On a folding drone each rear arm turns half a turn about a horizontal axis on the body's side. Design the fixed half of that hinge; one shape should serve both sides.

Distances along the axis are from the body's face, outward positive. The arm's root starts at 1.5, with flat faces 6.8 mm above and below the axis. Its bore is 7.4 mm wide, with a step at 2.5. Inside, a sprung cam presses with 22 to 27 N. Its two lobes are 0.8 mm high, opposite each other, at radii 1.6 to 2.5 and 2.65 to 3.5. It must press the arm home at both ends. A 3 mm pin runs through; its head, 4.4 mm wide and 0.9 mm high, bears on the back of the fixed half.

Three wires in a flat sleeve, at radii 4.6 to 5.7, cross the ring and travel over the top with the arm. The body offers two screw bosses 3.2 mm behind its face, 3.3 mm to each side and 3.6 mm below the axis, for 1.4 mm screws. Its wall, 0.9 mm thick, has a notch through to the pocket where they stand: 13.4 mm wide at its floor, 3.6 mm below the axis, with sides that lean outward by 3 degrees. A cover closes the notch 9.5 mm above the axis.

Thrust: 1.2 N, 53 mm from the axis, upward. 5,000 folds; 600,000 a year.

The stops settle the material. Thrust gives 1.2 x 53 = 64 N mm, and the cam adds about 42. The arm meets a stop about 5.4 mm from the axis, so that is 20 N. Each stop is a tab 2.4 mm wide and 1.2 thick, reaching out 4.5 mm. With the force at its tip it sees about 160 MPa, and the 0.9 mm plate at its root up to 280, too much for moulded nylon. I use stainless 420, metal injection moulded for its cam ramps, then hardened against wear.

The cam face stands 2.3 mm out, 0.2 short of the arm's step. Its pockets lie 8 degrees past each end of the half turn, so the lobes stay on their ramps and press the arm on its stop.

A curved slot, 1.5 mm wide over 220 degrees, lets the wires travel. Behind, a wedge-shaped plate locates the ring in the body, and a 1 mm foot takes two screws. The back is cored to save mass. Everything is symmetrical about the upright plane, so one tool serves both sides.

The model, in build123d:

```python
"""Rear hinge ring. The dark ring of a rear hinge, about x: fixed cam, wire slot, two stops over the arm, and a foot for two screws."""

import math
from build123d import *

DRAFT = 1.0
SHUT_OFF = 3  # lean of the edges along which a mould's cavity shuts on its core
SHUT_SLOPE = math.tan(math.radians(SHUT_OFF))
LEAD_IN = 0.3  # chamfer where a pin, cam or bearing enters
CLEAR_14 = 1.5
HULL = [
    (-75.5, (8, 38.8), (11, 38.9), (13, 39.1), (15.2, 39.6), (15.6, 45), (15.3, 46), (9, 46.5), 46.6),
    (-74.2, (8, 37.2), (11, 37.3), (14, 37.5), (17.4, 38.2), (17.8, 45), (17.5, 47.4), (10, 48.1), 48.3),
    (-68, (9, 34.2), (13, 34.3), (17, 34.6), (27.3, 35.8), (27.8, 45), (27.4, 47.7), (14, 49.7), 50.1),
    (-60, (9, 29.5), (14, 29.8), (18.5, 31), (28.2, 36), (28.7, 42.5), (27.9, 48.6), (15, 51.4), 51.8),
    (-51, (11, 21), (17.5, 22.5), (20, 27.8), (29.2, 36), (29.7, 42.5), (28.8, 49.6), (15, 52.8), 53.2),
    (-42, (15.5, 9.2), (20.2, 13.4), (21.3, 26), (30.1, 35.4), (30.6, 42.5), (29.7, 50.4), (15, 54), 54.4),
    (-27.5, (16.5, 8.6), (21.4, 13), (22.2, 26), (30.9, 35), (31.4, 42.5), (30.6, 51.4), (15, 54.8), 55.2),
    (-19, (17, 8.2), (21.9, 12.8), (22.6, 25), (23.2, 35), (23.5, 42.5), (22.7, 52), (15, 55.2), 55.6),
    (-14, (17, 8), (22, 12.6), (22.7, 21), (23, 25), (23.2, 28), (22.2, 52), (15, 55.3), 55.7),
    (6, (17, 7.4), (22, 12.3), (22.7, 21), (23, 25), (23.2, 28), (22, 52), (15, 55.3), 55.7),
    (14, (17, 7.1), (22, 12.1), (22.6, 18), (22.9, 22), (23.1, 24.5), (21.9, 51.9), (15, 55.2), 55.6),
    (42, (17, 6.2), (21.9, 11.4), (22.4, 18), (22.7, 22), (22.8, 24.5), (21.4, 51.2), (15, 54.2), 54.6),
    (56, (17, 6), (21.5, 11.2), (21.9, 18), (22.1, 22), (22.2, 24.5), (20.6, 50.6), (14.5, 52.8), 53.1),
    (61.4, (16.6, 6.8), (21.1, 11.6), (21.5, 18), (21.7, 22), (21.8, 24.5), (20, 48), (14, 49.8), 50),
    (62.5, (16.2, 7.7), (20.3, 12), (20.7, 18), (20.9, 22), (21, 24.5), (19.2, 46.4), (13.6, 47.9), 48.1),
]
WING_Z = HULL[-1][5][1]
PIN_D = 3
PIN_BORE = PIN_D + 0.14
PIVOT_HEAD = (4.4, 0.9)
CAM_D = 7.2
CAM_LIFT = 0.8
CAM_TRACKS = ((0, 2.65, 3.5), (180, 1.6, 2.5))  # direction and radii of its two lobes; each has its own track, so a half turn doesn't repeat
CAM_TIP, CAM_RAMP = 5, 24  # half angle of a lobe's tip, and the angle that its helical ramps rise over
CAM_BIAS = 8  # the fixed cams' pockets lie so many degrees past both stops: the lobes stay on the ramps and press the arm home
REAR_PIVOT = (28.3, 33, 15)
REAR_FOLD = 180
RING_R, RING_T, RING_BACK, RING_HALF = 6.9, 1.4, 0.9, 6.6
RING_SCREW, RING_FOOT = (-3.2, 3.3), (-3.6, -2.6)
RING_TAB = (4.2, 6.83, 4.5)  # inner edge, underside and reach of the two stops; thrust holds a rear arm against the open one
WIRE_SLOT = (4.55, 5.75)
SLEEVE_HALF = 17
REAR_CAM_X = 2.3


def polar(r, degrees):
    return r * math.cos(math.radians(degrees)), r * math.sin(math.radians(degrees))


def oblong(x0, x1, y0, y1):
    return [(x0, y0), (x1, y0), (x1, y1), (x0, y1)]


def brick(x0, x1, y0, y1, z0, z1):
    return Solid.make_box(x1 - x0, y1 - y0, z1 - z0, Plane((x0, y0, z0)))


def drawn(axis, u, v, w):
    """A point from its two coordinates across an axis (x before y before z) and the one along it."""
    return Vector({"x": (w, u, v), "y": (u, w, v), "z": (u, v, w)}[axis])


def peg(u, v, start, end, d, draft=DRAFT, axis="z"):
    """A round boss or hole of diameter d at its start, narrowing by the draft toward its end."""
    a, b = drawn(axis, u, v, start), drawn(axis, u, v, end)
    plane, high = Plane(a, z_dir=b - a), abs(end - start)
    return Solid.make_cone(d / 2, d / 2 - high * math.tan(math.radians(draft)), high, plane) if draft else Solid.make_cylinder(d / 2, high, plane)


def funnel(u, v, mouth, way, d, axis="z"):
    """The lead-in of a hole that goes from its mouth along the axis (way 1) or against it (-1)."""
    return peg(u, v, mouth - 0.05 * way, mouth + (LEAD_IN + 0.05) * way, d + 2 * LEAD_IN + 0.1, 45, axis)


def outline(points, at, r=0, grow=0, axis="z"):
    """A polygon across an axis, grown all round, with corners of radius r."""
    pts = [Vector(p) for p in points]
    way = math.copysign(1, sum(a.cross(b).Z for a, b in zip(pts, pts[1:] + pts[:1])))
    corners = []
    for before, p, after in zip(pts[-1:] + pts, pts, pts[1:] + pts[:1]):
        a, b = (p - before).normalized(), (after - p).normalized()
        out = (Vector(a.Y, -a.X) + Vector(b.Y, -b.X)) * (way / (1 + a.dot(b)))
        convex, half = math.copysign(1, a.cross(b).Z * way), math.radians(a.get_angle(b)) / 2
        radius = r and min(r, 0.48 * min((p - before).length, (after - p).length) / math.tan(half)) + grow * convex
        p += out * grow
        corners.append([drawn(axis, q.X, q.Y, at) for q in (p - a * radius * math.tan(half), p - out.normalized() * convex * radius * (1 / math.cos(half) - 1), p + b * radius * math.tan(half))])
    edges = []
    for corner, following in zip(corners, corners[1:] + corners[:1]):
        edges += ([Edge.make_three_point_arc(*corner)] if r else []) + [Edge.make_line(corner[2], following[0])]
    return Wire(edges)


def slab(points, start, end, r=0, draft=0, axis="z", grow=0):
    """A polygon drawn out along an axis, narrowing by the draft toward its end."""
    first = outline(points, start, r, grow, axis)
    if not draft:
        return Solid.extrude(Face(first), drawn(axis, 0, 0, end - start))
    return Solid.make_loft([first, outline(points, end, r, grow - abs(end - start) * math.tan(math.radians(draft)), axis)], ruled=True)


def sector(r0, r1, start, end, x0, x1):
    """A part of a ring about the x axis; its angles count from +y toward +z."""
    return Solid.revolve(Face(outline(oblong(x0, x1, r0, r1), 0)), end - start, Axis.X).rotate(Axis.X, start)


def flared(left, right, bottom, top):
    """A notch whose sides lean outward from its floor."""
    lean = (top - bottom) * SHUT_SLOPE
    return [(left, bottom), (right, bottom), (right + lean, top), (left - lean, top)]


def ring_notch(start, end, play=0.0):
    """The plate on a rear hinge ring's back; with play, its notch in the body's wall."""
    return slab(flared(-RING_HALF - play, RING_HALF + play, RING_FOOT[0], WING_Z - REAR_PIVOT[2] + (2.5 if play else -0.1)), start, end, axis="x")


def cam_lobes(grow=0.0):
    """The lobes of a sliding cam, with their roots on z = 0; grown, they are the pockets of a fixed cam. Each ramp is ruled by radial lines."""
    lobes = []
    for at, inner, outer in CAM_TRACKS:
        rows = ((0.1, CAM_TIP + CAM_RAMP * (1 + 0.1 / CAM_LIFT)), (-CAM_LIFT, CAM_TIP))
        ramps = Solid.make_loft([outline([polar(r, at + s * half) for r, s in ((1, -1), (5, -1), (5, 1), (1, 1))], z) for z, half in rows], ruled=True)
        lobes.append(ramps & peg(0, 0, -1, 1, 2 * (outer + grow), 0).cut(peg(0, 0, -2, 2, 2 * (inner - grow), 0)))
    return lobes


def cam_pockets(fold):
    """One pair holds the arm open, the other folded."""
    return [lobe.rotate(Axis.Z, s * (fold / 2 + CAM_BIAS)) for s in (-1, 1) for lobe in cam_lobes(0.12)]


with BuildPart() as ring:
    add([peg(0, 0, 0, RING_T, 2 * RING_R, 0, "x"), peg(0, 0, 0, REAR_CAM_X, CAM_D, 0, "x")])
    add(ring_notch(-RING_BACK, 0))
    inner, under, reach = RING_TAB
    add([slab(oblong(s * inner, s * RING_HALF, under, under + 1.2), 0, reach, draft=0.5, axis="x") for s in (-1, 1)])
    add(slab([(-0.6, -5.3), (-0.6, 5.3), (RING_SCREW[0] - 1.5, 4.9), (RING_SCREW[0] - 1.5, -4.9)], *RING_FOOT, 0.6))
    add(sector(WIRE_SLOT[0] - 0.15, WIRE_SLOT[1] + 0.15, -SLEEVE_HALF - 3, 183 + SLEEVE_HALF, -2, 3), mode=Mode.SUBTRACT)
    add([Location((REAR_CAM_X, 0, 0), (0, 90, 0)) * pocket for pocket in cam_pockets(REAR_FOLD)], mode=Mode.SUBTRACT)
    add(sector(CAM_D / 2 + 0.3, RING_R - 0.8, 206, 334, 0.7, 3), mode=Mode.SUBTRACT)
    add(peg(0, 0, -2, 0, 2 * RING_R - 1.4, DRAFT, "x").cut(peg(0, 0, 0, -3, PIVOT_HEAD[0] + 0.6, DRAFT, "x"), brick(-3, 1, -7, 7, -8, RING_FOOT[1] + 0.8)), mode=Mode.SUBTRACT)  # its back is cored
    add([peg(0, 0, -2, 4, PIN_BORE, 0, "x"), funnel(0, 0, -RING_BACK, 1, PIN_BORE - 0.2, "x"), *(peg(RING_SCREW[0], s * RING_SCREW[1], -5, -1, CLEAR_14, 0) for s in (-1, 1))], mode=Mode.SUBTRACT)

result = ring.part
```
